In a robot's wrist an intermediate gear turns on a fixed pin. The gear comes with its own ball bearing, 12 × 28 × 8 mm, pressed in.

What the pin must do, with the housing's face as z = 0:
- stand in a reamed hole, 12 mm across and 17 deep, in cast aluminium;
- hold the bearing from z = 3.5 to 11.5, touching only its inner ring, whose shoulder is 16.8 mm across;
- let gear and bearing come off for service while the pin stays;
- carry up to 1,150 N across its axis at the bearing's middle, in either direction;
- stay, with whatever holds the bearing, below a cover at z = 20.

It runs in grease. 1,000 a year.

The pin stays and the bearing comes off, so its two ends need different fits. The shank is 12.03 mm, pressed 16 mm deep, which leaves 1 mm under it in the hole. The journal is 11.98 mm, and the bearing's still inner ring slides onto it.

A collar of 16 mm between them does two things. It stops the pin on the housing's face, and it lifts the bearing to z = 3.5 without touching more than the inner ring.

The journal ends 0.3 mm below the bearing's top. An M5 screw in the pin's end can therefore clamp the ring through a washer, and its head ends near z = 17.7, under the cover.

At the face the load bends the shank with 1,150 N × 7.5 mm = 8.6 N m, or 51 MPa in 12 mm. Plain C45 takes that both ways. It is turned from both ends in collets, tapped, and ground on both seats.

The model, in CadQuery:

```python
"""Idler pin."""

import math
import cadquery as cq

LEAD_IN = 0.5
PRESS = 0.03
SEAT = 0.01

PITCH = 0.8
TAP_DRILL = 4.2
POINT = 0.3  # a drill's cone, in diameters

BEARING_BORE, BEARING_WIDTH = 12, 8
JOURNAL = BEARING_BORE - 2 * SEAT  # the shaft that the inner ring then slides on, g6

IDLER_PIN_D, IDLER_PIN_DEEP = 12, 16
COLLAR_D = 16
IDLER_UP = 1.5
IDLER_TOP = IDLER_UP + 2 + BEARING_WIDTH
IDLER_WASHER = (5.3, 15, 1.2)  # DIN 9021; it clamps the bearing's inner ring
SCREW_D, SCREW_LENGTH, SCREW_GRIP = 5, 8, IDLER_WASHER[2] + 0.3

press_r, collar_r, journal_r = (IDLER_PIN_D + PRESS) / 2, COLLAR_D / 2, JOURNAL / 2
shoulder, top = IDLER_UP + 2, IDLER_TOP - 0.3

pin = (
    cq.Workplane("XZ")
    .polyline([
        (0, -IDLER_PIN_DEEP),
        (press_r - LEAD_IN, -IDLER_PIN_DEEP),
        (press_r, -IDLER_PIN_DEEP + LEAD_IN),
        (press_r, 0),
        (collar_r - LEAD_IN, 0),
        (collar_r, LEAD_IN),
        (collar_r, shoulder - LEAD_IN),
        (collar_r - LEAD_IN, shoulder),
        (journal_r, shoulder),
        (journal_r, top - LEAD_IN),
        (journal_r - LEAD_IN, top),
        (0, top),
    ])
    .close()
    .revolve(360, (0, 0), (0, 1))
)

depth = SCREW_LENGTH - SCREW_GRIP + math.ceil(1.5 * PITCH)
drilled = depth + 2 * PITCH

thread = (
    cq.Workplane("XZ", origin=(0, 0, top))
    .polyline([
        (0, 1),
        (SCREW_D / 2, 1),
        (SCREW_D / 2, -depth),
        (TAP_DRILL / 2, -depth),
        (TAP_DRILL / 2, -drilled),
        (0, -drilled - POINT * TAP_DRILL),
    ])
    .close()
    .revolve(360, (0, 0), (0, 1))
)

result = pin.cut(thread)
```
